The post carries a steering head below a rail. All heights are above ground. The rail, 50 mm square and centred at 805 mm, lies against the post's inner face with one M8 bolt. The steering head sits on the outer face with three M6 screws at 416, 450 and 514 mm, and two 5 mm dowels: 14 mm ahead of the centre line at 411 mm and 14 mm behind it at 455 mm.

A bracket is riveted to the trailing face at 690, 715 and 740 mm, and a link plate to the inner face at 705 and 730 mm. Below, a fork turns endlessly with its top at 355 mm. The wheel can bring 420 N fore and aft at the ground, or 200 N sideways with 330 N upward, 62 mm outboard. Two posts a year cover the demand, in all weather.

The fore-and-aft push is the worst case: 420 × 0.78 = 328 N m at the rail's underside. The sideways case gives 177 N m. A 50 × 50 × 3 tube in 6063-T6 sees 328,000/8,340 = 39 MPa, well under yield.

It is sawn to 460 mm. The top is flush with the rail at 830 mm, and the lower end at 370 mm clears the fork by 15 mm, or 12 mm with its end plug.

The steering head's dowel holes are reamed to 5.05 mm in the outer wall, because clearance holes alone would let the head shift on the post. Its screws enter from the inner side, where 12.2 mm holes take sleeves; the outer wall has 6.6 mm holes. The rail bolt has the same arrangement, 9 mm in the inner wall and 14.2 mm in the outer. The rivet holes are drilled through bracket and link on the squared frame. An 8.5 mm cross hole at 555 mm stays open.

The part in build123d (millimetres):

```python
"""Tail post."""

from collections import namedtuple
from build123d import *

TUBE, TUBE_R = 50, 2
WALL = 3
HALF = TUBE / 2
WIDTH = 1200  # over the legs
TOP, LEG_FOOT = 1135, 175
LEG_X = WIDTH / 2 - HALF
RAIL_X = LEG_X - TUBE
UPPER_Z, LOWER_Z = TOP - HALF, 755
RAIL_Z = LOWER_Z + TUBE
RAIL_TOP = RAIL_Z + HALF
RAIL_FRONT = -100
CROSS_L = WIDTH - 2 * TUBE
UPPER_CROSS_Y, LOWER_CROSS_Y = 415, 625
POST_Y, POST_FOOT = 975, 370
SPARE_D, RAIL_SPARE_Y, POST_SPARE_Z = 8.5, 115, 555  # open holes
CLEAR = {3: 3.4, 4: 4.5, 5: 5.5, 6: 6.6, 8: 9}  # ISO 273, medium
SLEEVE_D = {8: 14, 6: 12}
SLEEVE_PLAY = 0.2
DOWEL_PLAY = 0.05  # in a tube's reamed wall
RIVET, FOOT_RIVET = 4.8, 3.2  # blind rivets
RIVET_HOLE, FOOT_RIVET_HOLE = RIVET + 0.1, FOOT_RIVET + 0.1
RIVET_NUT_HOLE = 6
RIVET_NUT_HEAD = 7
FLANGE_HOLES, WEB_HOLES = (90, 115, 140), (100, 125)  # from the bracket's corner
KNEE_FLANGE_HOLES = (115, 165, 215, 265)
KNEE_WEB_HOLES = [(u, y) for u in WEB_HOLES for y in (18, 38)]
FOOT_RIVETS = [(x, z) for x in (-17, 17) for z in (335, 375)]
AXLE_Z = 210
ARM_ROWS = (-13, 27)  # above the axle
ARM_SCREWS, LEG_DOWELS = [(x, z) for x in (-15, 15) for z in ARM_ROWS], [(0, z) for z in ARM_ROWS]  # from the leg's middle
LEG_DOWEL = 8
DOWEL = 5
POST_SCREWS = (416, 450, 514)
POST_DOWELS = ((14, 411), (-14, 455))  # y, z
CAB_SCREWS = [(x, z) for x in (-170, 170) for z in (LOWER_Z, UPPER_Z)]
RESISTOR_FIX = 75
BATTERY_AT = (-20, 690)
TRAY_RIVETS = [(x, LOWER_CROSS_Y + y - BATTERY_AT[1]) for x in (-45, 0, 45) for y in (-12, 12)]  # from the tray's middle
STOP_X = 305
STOP_FIX = 20
BREAKER_X = 456
BREAKER_FIX = 33
SENSOR_Y = 358
SENSOR_FIX = [(-15, 16), (15, 16)]
BAR_SCREW_X = 140
X, Y, Z = Vector(1, 0, 0), Vector(0, 1, 0), Vector(0, 0, 1)
CUT = Mode.SUBTRACT
STANDING = (Align.CENTER, Align.CENTER, Align.MIN)


def pose(at, z=Z, x=None):
    """The place whose z axis runs along z from at."""
    return Location(Plane(origin=at, z_dir=z, x_dir=x))


def about(size, middle=0):
    return middle - size / 2, middle + size / 2


def rod(d, length, at=(0, 0, 0), way=Z, mode=Mode.ADD):
    with Locations(pose(at, way)):
        Cylinder(d / 2, length, align=STANDING, mode=mode)


def bore(d, length, at=(0, 0, 0), way=Z):
    rod(d, length, at, way, CUT)


Drilling = namedtuple("Drilling", "at way d depth sunk how")  # how: "drilled" or "reamed" in the jig, or "matched" to the sheet that is riveted there


def across(middle, way, d):
    """A hole through both walls of a tube."""
    return Drilling(Vector(middle) - way * HALF, way, d, TUBE, 0, "drilled")


def one_wall(middle, face, d, sunk=0, how="drilled"):
    """A hole in the wall that looks along face."""
    return Drilling(Vector(middle) + face * HALF, -face, d, WALL, sunk, how)


def sleeved(size, middles, face):
    """A bolt's hole in the wall that is clamped, and its sleeve's in the other."""
    return [hole for middle in middles for hole in (one_wall(middle, face, CLEAR[size]), one_wall(middle, -face, SLEEVE_D[size] + SLEEVE_PLAY))]


def dowelled(d, middles, face):
    return [one_wall(middle, face, d + DOWEL_PLAY, how="reamed") for middle in middles]


def riveted(middles, face, d=RIVET_HOLE):
    """Drilled through the sheet's own holes, with the sheet clamped to the bolted and squared frame."""
    return [one_wall(middle, face, d, how="matched") for middle in middles]


def nutted(middles, face=Z):
    return [one_wall(middle, face, RIVET_NUT_HOLE, RIVET_NUT_HEAD) for middle in middles]


def rail_holes(inward, flange_holes):
    return (sleeved(8, [(0, HALF, 0)], -inward) + sleeved(8, [(0, UPPER_CROSS_Y, 0)], Z) + sleeved(8, [(0, LOWER_CROSS_Y, 0)], -Z) + [across((0, RAIL_SPARE_Y, 0), X, SPARE_D)]
            + riveted([(0, u, 0) for u in flange_holes], Z) + riveted([(0, LOWER_CROSS_Y + HALF - u, 0) for u in FLANGE_HOLES], inward))


def leg_holes(inward, web_holes):
    return (sleeved(8, [(0, 0, z) for z in (LOWER_Z, UPPER_Z)], Y) + sleeved(8, [(0, 0, RAIL_Z)], inward)
            + riveted([(0, y - HALF, RAIL_TOP + u) for u, y in web_holes], inward) + riveted([(x, 0, z) for x, z in FOOT_RIVETS], -Y, FOOT_RIVET_HOLE)
            + sleeved(6, [(x, 0, AXLE_Z + z) for x, z in ARM_SCREWS], -Y) + dowelled(LEG_DOWEL, [(x, 0, AXLE_Z + z) for x, z in LEG_DOWELS], -Y))


def on_x(*places):
    return [(x, 0, 0) for x in places]


GUSSET_WEB_HOLES = [(u, HALF) for u in WEB_HOLES]
BEAM_NUTS = [x + s * fix for x, fix in ((STOP_X, STOP_FIX), (BREAKER_X, BREAKER_FIX)) for s in (-1, 1)]
BEAM_HOLES = sleeved(8, on_x(-LEG_X, LEG_X), -Y) + sleeved(6, on_x(*[x for x, z in CAB_SCREWS if z == LOWER_Z]), -Y)
TUBES = {  # axis, from, to, holes
    "Left leg": ("Z", LEG_FOOT, TOP, leg_holes(X, GUSSET_WEB_HOLES)),
    "Right leg": ("Z", LEG_FOOT, TOP, leg_holes(-X, KNEE_WEB_HOLES)),
    "Upper beam": ("X", *about(WIDTH), BEAM_HOLES + nutted(on_x(*BEAM_NUTS))),
    "Lower beam": ("X", *about(WIDTH), BEAM_HOLES + nutted(on_x(-RESISTOR_FIX, RESISTOR_FIX), Y)),
    "Left rail": ("Y", RAIL_FRONT, LOWER_CROSS_Y + HALF, rail_holes(X, FLANGE_HOLES)),
    "Right rail": ("Y", RAIL_FRONT, POST_Y + HALF,
                   rail_holes(-X, KNEE_FLANGE_HOLES) + sleeved(8, [(0, POST_Y, 0)], X) + riveted([(0, POST_Y - HALF - u, 0) for u in WEB_HOLES], X)
                   + nutted([(x, SENSOR_Y + y, 0) for x, y in SENSOR_FIX])),
    "Upper cross member": ("X", *about(CROSS_L), sleeved(8, on_x(-RAIL_X, RAIL_X), -Z) + sleeved(6, on_x(-BAR_SCREW_X, BAR_SCREW_X), -Y)),
    "Lower cross member": ("X", *about(CROSS_L),
                           sleeved(8, on_x(-RAIL_X, RAIL_X), Z) + riveted(on_x(*[s * (RAIL_X - HALF - u) for s in (-1, 1) for u in WEB_HOLES]), Z)
                           + riveted([(BATTERY_AT[0] + x, BATTERY_AT[1] + y - LOWER_CROSS_Y, 0) for x, y in TRAY_RIVETS], Z)),
    "Tail post": ("Z", POST_FOOT, RAIL_TOP,
                  sleeved(8, [(0, 0, RAIL_Z)], -X) + [across((0, 0, POST_SPARE_Z), Y, SPARE_D)]
                  + riveted([(0, 0, RAIL_TOP - u) for u in FLANGE_HOLES], -Y) + riveted([(0, 0, RAIL_TOP - u) for u in WEB_HOLES], -X)
                  + sleeved(6, [(0, 0, z) for z in POST_SCREWS], X) + dowelled(DOWEL, [(0, y, z) for y, z in POST_DOWELS], X)),
}
AXES = {"X": X, "Y": Y, "Z": Z}
name = "Tail post"

axis, start, end, holes = TUBES[name]
with BuildPart() as tube:
    with BuildSketch(Plane(origin=AXES[axis] * start, z_dir=AXES[axis])):
        RectangleRounded(TUBE, TUBE, TUBE_R)
        Rectangle(TUBE - 2 * WALL, TUBE - 2 * WALL, mode=CUT)
    extrude(amount=end - start)
    for hole in holes:
        bore(hole.d, hole.depth, hole.at, hole.way)
        if hole.sunk:
            with Locations(pose(hole.at, -hole.way)):
                CounterSinkHole(hole.d / 2, hole.sunk / 2, WALL, 90)

result = tube.part
```
